This is the body of a 26 g flapping robot; 20 a year, indoor use. Axes: x right, y forward, z up from the flap axes.

- Two servos slide in from the tail. Each flap axis points 25° outward towards the tail and meets the ears' bearing face at (±12.6, 1.8, 0). The case is 8.2 wide, from z = −12.7 to 4.1, with ear holes at z = 6.2 and −14.8.
- A control board, 20 × 20.5 × 0.8, slides in below from the tail: top at z = −15.9, rear edge at y = −21.7. The module on top, 18 wide and 0.8 thick, reaches y = 5, the last 6.2 beyond the board.
- The cell, 16 × 17 × 3.2, rests on foam above: underside at z = −12.1, front at y = −1.6. Fingers pull it out rearward after each flight.
- A 10 mm square radio is taped on in front.

Each servo can stall at 0.11 N m. Unplugging pulls the board rearward with up to 20 N.

Four things must be held with little mass, so one PETG print does it all. Two 1.7 mm posts and two 2 mm crossbars form a window, with lugs that the servos' ears bear on. I print it on its side, so that posts and rails bend along the layers. The crossbars stand across them, but a stalled servo pulls only 0.11 / 0.021 = 5.2 N on 2 × 5.1 mm, or 0.5 MPa. The ear screws pull 0.9 mm off the bars' middles, which adds at most 5.2 × 0.9 / (5.1 × 2² / 6) = 1.4 MPa of bending. Seen from above, the pull runs 25° off the bars and passes up to 6 mm behind their middles, which adds at most 5.2 × 6 / (2 × 5.1² / 6) = 3.6 MPa. If one servo stalls while the body is held, the window also racks: each bar end takes about a quarter of the 110 N mm, or 110 / 4 / (5.1 × 2² / 6) = 8.1 MPa. The sum, 13.6 MPa, is about half of what PETG bears across its layers, so the bars hold.

The servo seats have 0.2 mm of play a side and a lead-in. The lugs take 1.1 mm pilot holes for thread-forming screws.

Grooves under the lower lugs grip the module's front corners by 1.4 mm. Two rails, 1.2 mm thick, run back to jaws that reach 1.3 mm under the board, with barbs behind it against the plug's pull. Each rail tapers from 8.5 mm high towards its end, as the bending moment falls. Lips hold the cell down, and barbs that overlap it by 0.3 mm let fingers draw it out.

The part in CadQuery (millimetres):

```python
"""Frame. Two posts and two crossbars; four lugs hold the servos' ears. The lower lugs and two rails hold the board at its four corners."""

import math
import cadquery as cq

HALF_V = 25  # each flap axis points this far outward towards the tail
SERVO_W, SERVO_L = 8.2, 16.8
SERVO_END = 4.1  # from the output to the upper end of the case
EAR_PITCH = 21
SERVO_MID = SERVO_END - SERVO_L / 2
EAR_HOLES = [(0, SERVO_MID + end * EAR_PITCH / 2) for end in (1, -1)]
FRAME_HALF = 8.7  # centre line to the rear corner of a servo seat
FRAME_DEPTH = 5.6  # along the flap axis
POST_T, BAR_T = 1.7, 2
POST_NOSE = 0.4  # off each post's sharp rear edge, as a lead-in for the servo
SEAT_PLAY = 0.2
LUG_W, LUG_CREST, LUG_EDGE = 7.6, 3.9, 1.8  # width, and height at the screw and at the outer edge
GROOVE_FROM, GROOVE_GRIP, GROOVE_WALL = 1, 1.4, 1.5  # a groove in each lower lug takes a corner of the board's aerial
GROOVE_PLAY = 0.2  # the cell's foam pad takes it up, and holds the board down on all four lips
RAIL_T, RAIL_ROOT, RAIL_TAIL = 1.2, 8.5, 3  # thickness, and height at the post and at the end
JAW_WALL, JAW_GRIP, JAW_L, JAW_PLAY = 1.2, 1.3, 3, 0.1
BOARD_BARB, BARB_L = 1.4, 2.2  # square to the plug's pull. Spreading the rails frees the board; pushed sideways, it locks between a groove's end and the far barb
CELL_STOP, CELL_LIP, CELL_LIP_T, CELL_LIP_TO = 1.6, 1.2, 1, 12  # behind the frame's rear face: the cell's stop, and the lips over its edges
CELL_BARB, CELL_PLAY = 0.3, 0.2  # sloped both ways, and too low to open the board's barbs
LEAD_IN = 0.3
EAR_PILOT = 1.1
SEAT_HALF_W, SEAT_HALF_L = SERVO_W / 2 + SEAT_PLAY, SERVO_L / 2 + SEAT_PLAY
FRAME_FRONT = FRAME_DEPTH * math.cos(math.radians(HALF_V))
FRAME_BOTTOM = SERVO_MID - SEAT_HALF_L - BAR_T
BOARD_W = 20
BOARD_L = 20.5
BOARD_T = 0.8
MODULE_W = 18
MODULE_T = 0.8
SHIELD_H = 2.3
AERIAL = 6.2  # the module's overhang
AERIAL_TIP = 5  # ahead of the frame's rear face
CELL_W = 16
CELL_L = 17
CELL_T = 3.2
CELL_PAD, PAD_SQUEEZE = (12, 8, 1), 0.3  # foam tape that sticks to the shield only; the cell slides on its film face
BOARD_Y = AERIAL_TIP - AERIAL - BOARD_L / 2
BOARD_REAR = BOARD_Y - BOARD_L / 2
BOARD_Z = FRAME_BOTTOM - GROOVE_PLAY - MODULE_T
LIP_BOTTOM = BOARD_Z - GROOVE_WALL
SHIELD_TOP = BOARD_Z + MODULE_T + SHIELD_H
CELL_Y, CELL_Z = -CELL_STOP - CELL_L / 2, SHIELD_TOP + CELL_PAD[2] - PAD_SQUEEZE
RAIL_IN, RAIL_END = CELL_W / 2 + CELL_PLAY, BOARD_REAR - GROOVE_PLAY - BARB_L


def servo_seat(side):
    """On the flap axis at the servo's ears, in the frame's coordinates: y forward along the axis. side: 1 right, -1 left."""
    return cq.Location((side * FRAME_HALF, 0, 0), (0, 0, 1), side * HALF_V) * cq.Location((side * SEAT_HALF_W, 0, 0))


def ear_plane(side):
    """The face that a servo's ears bear on; its normal is the flap axis, towards the tail."""
    return cq.Plane(servo_seat(side) * cq.Location((0, 0, 0), (1, 0, 0), 90))


def rail():
    """The right rail. Its lower edge bears on the module in a landing; loads on the jaw turn it in towards the board."""
    slope = math.tan(math.radians(HALF_V))
    post, outer, lip = FRAME_HALF - POST_T * math.hypot(1, slope), RAIL_IN + RAIL_T, CELL_Z + CELL_T
    top, cell_rear = FRAME_BOTTOM + RAIL_ROOT, CELL_Y - CELL_L / 2
    jaw_in, board_under, catch = BOARD_W / 2 + JAW_PLAY, BOARD_Z - BOARD_T, RAIL_END + BARB_L
    jaw_out, jaw_tip, jaw_bottom = jaw_in + JAW_WALL, BOARD_W / 2 - JAW_GRIP, board_under - JAW_WALL
    lip_from = BOARD_REAR + JAW_L + jaw_in - jaw_tip  # lip, wall and roof of the jaw each grow out of the next at 45 degrees
    wall_from = lip_from + FRAME_BOTTOM - jaw_bottom

    # flares from the post along the servo's seat
    part = (
        cq.Workplane("XY", origin=(0, 0, FRAME_BOTTOM))
        .polyline([(post, 0), (post, -CELL_STOP), (RAIL_IN, -CELL_STOP), (RAIL_IN, RAIL_END), (outer, RAIL_END),
                   (outer, (FRAME_HALF - outer) / slope), (FRAME_HALF, 0)])
        .close()
        .extrude(RAIL_ROOT)
    )
    # lip over the cell, with a lead-in
    cell_lip = (
        cq.Workplane("YZ", origin=(RAIL_IN, 0, 0))
        .polyline([(-CELL_STOP, lip), (-CELL_STOP, lip + CELL_LIP_T), (-CELL_LIP_TO, lip + CELL_LIP_T),
                   (-CELL_LIP_TO, lip + LEAD_IN), (LEAD_IN - CELL_LIP_TO, lip)])
        .close()
        .extrude(-CELL_LIP)
    )
    # barb behind the cell
    reach = CELL_PLAY + CELL_BARB
    cell_barb = (
        cq.Workplane("XY", origin=(RAIL_IN, cell_rear - reach / 2, CELL_Z))
        .polyline([(0, reach + LEAD_IN), (-reach, LEAD_IN), (-reach, 0), (0, -2 * reach)])
        .close()
        .extrude(CELL_T)
    )
    # the top falls with the bending moment
    above = (
        cq.Workplane("YZ")
        .polyline([(-CELL_STOP, top), (RAIL_END, top), (RAIL_END, FRAME_BOTTOM + RAIL_TAIL), (-CELL_LIP_TO, lip + CELL_LIP_T)])
        .close()
        .extrude(outer)
    )
    part = part.union(cell_lip).union(cell_barb).cut(above)

    # the jaw: roof, wall and lip
    jaw_roof = (
        cq.Workplane("XY", origin=(0, 0, FRAME_BOTTOM))
        .polyline([(outer, wall_from + jaw_out - outer), (outer, RAIL_END), (jaw_out, RAIL_END), (jaw_out, wall_from)])
        .close()
        .extrude(JAW_WALL)
    )
    jaw_wall = (
        cq.Workplane("YZ", origin=(jaw_in, 0, 0))
        .polyline([(wall_from, FRAME_BOTTOM), (RAIL_END, FRAME_BOTTOM), (RAIL_END, jaw_bottom), (lip_from, jaw_bottom)])
        .close()
        .extrude(JAW_WALL)
    )
    jaw_lip = (
        cq.Workplane("XY", origin=(0, 0, jaw_bottom))
        .polyline([(jaw_in, lip_from), (jaw_tip, BOARD_REAR + JAW_L), (jaw_tip, RAIL_END), (jaw_in, RAIL_END)])
        .close()
        .extrude(JAW_WALL)
        .edges("|X and >Z")
        .chamfer(LEAD_IN)
    )
    # barb behind the board
    barb_tip = BOARD_W / 2 - BOARD_BARB
    board_barb = (
        cq.Workplane("XY", origin=(0, 0, board_under))
        .polyline([(jaw_in, catch), (barb_tip, catch), (barb_tip, catch - LEAD_IN), (jaw_in, RAIL_END + LEAD_IN)])
        .close()
        .extrude(FRAME_BOTTOM - board_under)
    )
    # the module passes over the barb's tip
    module_path = (
        cq.Workplane("XY", origin=(0, RAIL_END + BARB_L / 2, FRAME_BOTTOM))
        .rect(MODULE_W + 2 * LEAD_IN, BARB_L)
        .extrude(-(FRAME_BOTTOM - BOARD_Z + JAW_PLAY))
    )
    return part.union(jaw_roof).union(jaw_wall).union(jaw_lip).union(board_barb).cut(module_path)


def half_block(half, height):
    """The right half of a block between the servos, height up and down from their middle."""
    return (
        cq.Workplane("XY", origin=(0, 0, SERVO_MID))
        .polyline([(0, 0), (half, 0), (half - FRAME_FRONT * slope, FRAME_FRONT), (0, FRAME_FRONT)])
        .close()
        .extrude(height, both=True)
    )


slope = math.tan(math.radians(HALF_V))
seat, right_rail = ear_plane(1), rail()
frame = half_block(FRAME_HALF, SEAT_HALF_L + BAR_T).cut(half_block(FRAME_HALF - POST_T * math.hypot(1, slope), SEAT_HALF_L))

for end in (1, -1):
    base, inner, outer = SERVO_MID + end * SEAT_HALF_L, -SEAT_HALF_W, LUG_W - SEAT_HALF_W
    lug = (
        cq.Workplane(seat)
        .moveTo(inner, base + end * BAR_T)
        .lineTo(inner, base)
        .lineTo(outer, base)
        .lineTo(outer, base + end * LUG_EDGE)
        .threePointArc((0, base + end * LUG_CREST), (inner, base + end * BAR_T))
        .close()
        .extrude(-FRAME_DEPTH)
    )
    frame = frame.union(lug)

# lead-in for the servo's case
case_lead_in = (
    cq.Workplane(seat)
    .center(0, SERVO_MID)
    .rect(2 * SEAT_HALF_W, 2 * (SEAT_HALF_L + LEAD_IN))
    .workplane(offset=-LEAD_IN)
    .rect(2 * SEAT_HALF_W, 2 * SEAT_HALF_L)
    .loft(ruled=True)
)
post_nose = (
    cq.Workplane("XY", origin=(FRAME_HALF, 0, SERVO_MID + SEAT_HALF_L))
    .rect(2 * POST_NOSE, FRAME_FRONT)
    .extrude(-(BAR_T + 2 * SEAT_HALF_L - RAIL_ROOT))
)
frame = frame.cut(case_lead_in).cut(post_nose)

inner, outer = MODULE_W / 2 - GROOVE_GRIP, MODULE_W / 2 + GROOVE_PLAY
lip = (
    cq.Workplane("XY", origin=(inner, GROOVE_FROM, LIP_BOTTOM))
    .rect(outer + GROOVE_WALL - inner, AERIAL_TIP + GROOVE_WALL - GROOVE_FROM, centered=False)
    .extrude(FRAME_BOTTOM - LIP_BOTTOM)
    .edges("|Z and >X")
    .fillet(GROOVE_WALL / 2)
)
# the groove, with a lead-in on its lip; its end stops the board
groove = (
    cq.Workplane("YZ")
    .polyline([(0, FRAME_BOTTOM), (0, BOARD_Z - LEAD_IN), (GROOVE_FROM, BOARD_Z - LEAD_IN), (GROOVE_FROM + LEAD_IN, BOARD_Z),
               (AERIAL_TIP, BOARD_Z), (AERIAL_TIP, FRAME_BOTTOM)])
    .close()
    .extrude(outer)
)
# open to the front between the lips
opening = (
    cq.Workplane("XY", origin=(0, 0, FRAME_BOTTOM))
    .rect(inner, AERIAL_TIP + GROOVE_WALL, centered=False)
    .extrude(-(FRAME_BOTTOM - LIP_BOTTOM))
)
ear_pilots = cq.Workplane(seat).pushPoints(EAR_HOLES).circle(EAR_PILOT / 2).extrude(-FRAME_DEPTH)
frame = frame.union(lip).cut(groove).cut(opening).cut(ear_pilots)

result = frame.union(right_rail).mirror("YZ", union=True)
```
